Two cable drums stand between level plates in a medical cart's head. This is the upper plate. Coordinates (x,y) in mm on its lower face; x forward, y to the right.

- Shaft bearings 10 × 19 × 5: (−150,±34).
- Front wall at x −76: M4 at y ±61, ±72. Rear posts, M5: (−274,±26).
- A motor, 36 across, rises through at (−241,0).
- Below: band rollers, M5: (−126,−33.25), (−94,−5), (−94,88), (−204,88). Tension arm: pivot M5 (−160,−62), stud swinging 7 about (−206.5,−37), spring seat M4 (−141,−90), (−119,−90). Cable guide: M4 (−95,−22.5), (−84,−22.5); 3 mm dowels (−101,−18.5), (−89.5,−26.5); sensor cable (−100,−80).
- Above: encoders M3 (−150,±15), (−150,±53); lid M4 (−215,±48), M6 (−96,4); lock M16 × 1 (−195,34).
- Keys from above: (−107.6,±60.9); motor screws (−228,±38.5), (−228,±85.7), (−275,±38.5), (−275,±85.7).
- Rear cover: M4 at x −248, y ±70.
- Hand load 220 N; 150 yearly.

So many holes in one flat face call for a plate. It is laser-cut from aluminium, the bearing seats are bored in one set-up to keep the shafts' distance true, and the rest is drilled in a jig.

The thickness is 8 mm: 5 mm for a bearing and 3 mm for the lip that it rests on. That also leaves room for M4 threads in the front and rear edges.

The rear outline follows from the motors. The body ends at x −248, where the cover is screwed on. Only two arms, each 14 mm wide, run on to the posts. Between them a slot 38 mm wide, open to the rear, clears the tall motor by 1 mm a side. Outside them the rear motor screws lie free for a key; 7 mm holes reach the front ones.

A hand on the plate above the shafts puts 82 N on the arms, 26 mm out: about 7 MPa.

Holes of 10 mm let a long key down to the drums, and one of 19 mm gives the tension stud its swing.

CAD program (build123d, mm):

```python
"""Upper drive plate, drawn upside down: its lower face is on top, at z = 8."""

import math
from build123d import *

PITCH = {2: 0.4, 3: 0.5, 4: 0.7, 5: 0.8, 6: 1, 8: 1.25, 12: 1.75, 24: 3}  # metric coarse threads
CLEAR = {3: 3.4, 4: 4.5, 5: 5.5, 6: 6.6, 8: 9}
TIGHT = 0.02  # seats of pressed pins and bearings are so much under size
DOWEL = (3, 10)
HTD3 = dict(pitch=3, width=9, land=0.38, back=0.8, depth=1.28, groove=2, face=10.3, flange=1.2, hub=7.5)
MOTOR_PULLEY = dict(form=HTD3, teeth=24, bore=8, hub=16, screw=4)
DRUM_PULLEY = dict(form=HTD3, teeth=60, bore=30)  # without a hub, pressed on its slip clutch
HEAD_WALL = 3
BACK_SEAM = -251
BACK_SCREW_Y = (-70, 70)
LID_HINGE = (-217, 84)
LID_SCREW_Y = (-48, 48)
LID_REST = (-96, -4)
HEAD_PLATE_BACK = BACK_SEAM + HEAD_WALL
SADDLE_X = (-76, 65)
DRUM_AT = (-150, 34)
DRIVE_T = 8
DRIVE_BACK = -283
DRIVE_HALF = 100
DRIVE_SCREW_Y = (-72, -61, 61, 72)
DRIVE_PILLARS = [(-274, -26), (-274, 26)]
DRUM_BEARING = (10, 19, 5)  # 6800
ANCHOR_WRAP = 225
LOADING_ANGLE = 270 - ANCHOR_WRAP
ANCHOR_SCREW = (49, -11)
LOADING_D = 10
KEY_WAY_D = 7
SENSOR_WAY = (-100, -80)
LOCK_R = 45
LOCK_ANGLE = 180
LOCK_THREAD = 16
ROLLERS = [(-206.5, -37), (-126, -33.25), (-94, -5), (-94, 88), (-204, 88)]  # the first rides on the tension arm
ARM_PIVOT = (-160, -62)
ARM_PLAY = 7
SPRING_X = -130
SPRING_Y = -93
SPRING_SEAT, SPRING_SEAT_SCREWS, SEAT_POCKET = (32, 12, 12), (-11, 11), 9
GUIDE_Y = -22.5
GUIDE_SCREWS = (-95, -84)
GUIDE_DOWELS = [(-101, -18.5), (-89.5, -26.5)]
STEPPER = dict(side=56.4, length=56, holes=47.14, pilot=38.1, shaft=8, reach=28)  # NEMA 23
STEPPER_ANGLE, STEPPER_BELT_TEETH, RETRACT_BELT_TEETH = 164.5, 113, 108  # each motor has a belt and a drum pulley of its own
RETRACT_MOTOR = dict(d=36, length=90, pilot=22, shaft=8, reach=35, circle=28, screw=3)
ENCODER_EARS = (-19, 19)
DOWN = (Align.CENTER, Align.CENTER, Align.MAX)


def polar(radius, angle, centre=(0, 0)):
    return (centre[0] + radius * math.cos(math.radians(angle)), centre[1] + radius * math.sin(math.radians(angle)))


def square_of(side, centre=(0, 0)):
    return [(centre[0] + u * side / 2, centre[1] + v * side / 2) for u in (-1, 1) for v in (-1, 1)]


def facing(at, way, x_dir=None):
    """A place whose z axis points that way."""
    return Plane(at, z_dir=way, x_dir=x_dir or ((0, 1, 0) if abs(way[0]) > 0.9 else (1, 0, 0))).location


def sketch_of(points, plane=Plane.XY, radii=0):
    """A polygon. A corner's radius stands in radii, or third in its point, where a negative one is a chamfer."""
    radii = radii if isinstance(radii, list) else [p[2] if len(p) > 2 else radii for p in points]
    points = [tuple(p[:2]) for p in points]
    turn = sum(a[0] * b[1] - a[1] * b[0] for a, b in zip(points, [*points[1:], points[0]]))
    with BuildSketch() as outline:
        Polygon(*(points if turn > 0 else points[::-1]), align=None)
        for point, radius in zip(points, radii):
            corner = outline.vertices().sort_by_distance((*point, 0))[0]
            if radius > 0:
                fillet(corner, radius)
            elif radius < 0:
                chamfer(corner, -radius)
    return plane * outline.sketch


def drilled(points, way, diameter, depth):
    """Holes that enter faces which look that way."""
    with Locations(*[facing(p, way) for p in points]):
        Cylinder(diameter / 2, depth, align=DOWN, mode=Mode.SUBTRACT)


def tapped(points, way, size, depth, blind=True):
    """Tapped holes; under a blind thread the drill runs on for three pitches."""
    drilled(points, way, size, depth)
    if blind:
        drilled(points, way, size - PITCH[size], depth + 3 * PITCH[size])


def sunk(points, way, small, large, angle=90):
    """Countersinks and lead-in cones."""
    with Locations(*[facing(p, way) for p in points]):
        Cone(small / 2, large / 2, (large - small) / 2 / math.tan(math.radians(angle / 2)), align=DOWN, mode=Mode.SUBTRACT)


def at_z(points, z):
    return [(x, y, z) for x, y in points]


X = (1, 0, 0)
Z = (0, 0, 1)
BACK = (-1, 0, 0)


def pitch_radius(pulley):
    return pulley["teeth"] * pulley["form"]["pitch"] / (2 * math.pi)


def centres(belt_teeth, large, small):
    """The centre distance that a belt of so many teeth gives two pulleys."""
    r1, r2 = pitch_radius(large), pitch_radius(small)
    runs = belt_teeth * large["form"]["pitch"] - math.pi * (r1 + r2)
    return round((runs + math.sqrt(runs**2 - 8 * (r1 - r2) ** 2)) / 4, 2)


STEPPER_AT = polar(centres(STEPPER_BELT_TEETH, DRUM_PULLEY, MOTOR_PULLEY), STEPPER_ANGLE, DRUM_AT)
RETRACT_AT = (DRUM_AT[0] - math.sqrt(centres(RETRACT_BELT_TEETH, DRUM_PULLEY, MOTOR_PULLEY) ** 2 - DRUM_AT[1] ** 2), 0)
over = lambda point: (point[0], -point[1])  # the same place on the other side of the x axis
BEARING_SEAT = DRUM_BEARING[1] - TIGHT
DOWEL_SEAT = DOWEL[0] - TIGHT
SEAT_AT = (SPRING_X, SPRING_Y + SEAT_POCKET - SPRING_SEAT[1] / 2)
SEAT_SCREWS = [(SEAT_AT[0] + x, SEAT_AT[1]) for x in SPRING_SEAT_SCREWS]
GUIDE_BOLTS = [(x, GUIDE_Y) for x in GUIDE_SCREWS]
LOADING_AT = polar(ANCHOR_SCREW[1], LOADING_ANGLE + 90, polar(ANCHOR_SCREW[0], LOADING_ANGLE, DRUM_AT))
LOCK_AT = polar(LOCK_R, LOCK_ANGLE, DRUM_AT)
STEPPER_SCREWS = square_of(STEPPER["holes"], STEPPER_AT) + square_of(STEPPER["holes"], over(STEPPER_AT))
ENCODER_SCREWS = [(DRUM_AT[0], side * DRUM_AT[1] + y) for side in (-1, 1) for y in ENCODER_EARS]
LID_SCREWS = [(LID_HINGE[0] + 2, y) for y in LID_SCREW_Y]


def drive_plate(outline):
    """What both plates have, drawn with the inner face up: seats for both shafts, and the holes of one drive."""
    t = DRIVE_T
    with BuildPart() as plate:
        extrude(outline, t)
        shafts = at_z([DRUM_AT, over(DRUM_AT)], t)
        drilled(shafts, Z, DRUM_BEARING[1] - 3, t)
        drilled(shafts, Z, BEARING_SEAT, DRUM_BEARING[2])
        sunk(shafts, Z, BEARING_SEAT, BEARING_SEAT + 0.8)
        drilled(at_z(ROLLERS[:1], t), Z, 5 + 2 * ARM_PLAY, t)
        tapped(at_z([*ROLLERS[1:], ARM_PIVOT], t), Z, 5, t, blind=False)
        tapped(at_z(SEAT_SCREWS, t), Z, 4, t, blind=False)
        drilled(at_z(GUIDE_BOLTS, t), Z, CLEAR[4], t)
        drilled(at_z(DRIVE_PILLARS, t), Z, CLEAR[5], t)
        drilled(at_z(GUIDE_DOWELS, t), Z, DOWEL_SEAT, t)
        drilled([(*SENSOR_WAY, t)], Z, 16, t)  # for the park sensor's cable
        tapped([(SADDLE_X[0], y, t / 2) for y in DRIVE_SCREW_Y], X, 4, 10)
    return plate.part


t, slot, prong = DRIVE_T, RETRACT_MOTOR["d"] / 2 + 1, 33
half = [(RETRACT_AT[0] + slot, slot, 10), (DRIVE_BACK, slot, 3), (DRIVE_BACK, prong, 3), (HEAD_PLATE_BACK, prong, 7), (HEAD_PLATE_BACK, DRIVE_HALF, 3), (SADDLE_X[0], DRIVE_HALF, 3)]
with BuildPart() as plate:
    add(drive_plate(sketch_of([*[(x, -y, r) for x, y, r in half], *half[::-1]])))
    drilled(at_z([at for at in STEPPER_SCREWS if at[0] > STEPPER_AT[0]], t), Z, KEY_WAY_D, t)  # a key reaches the steppers' front screws
    drilled(at_z([LOADING_AT, over(LOADING_AT)], t), Z, LOADING_D, t)  # from under the lid a long key reaches the anchors of both drums
    drilled(at_z([LOCK_AT], t), Z, LOCK_THREAD, t)  # M16 x 1
    tapped(at_z(ENCODER_SCREWS, t), Z, 3, t, blind=False)
    tapped(at_z(LID_SCREWS, t), Z, 4, t, blind=False)
    tapped(at_z([over(LID_REST)], t), Z, 6, t, blind=False)
    tapped([(HEAD_PLATE_BACK, y, t / 2) for y in BACK_SCREW_Y], BACK, 4, 12)

result = plate.part
```
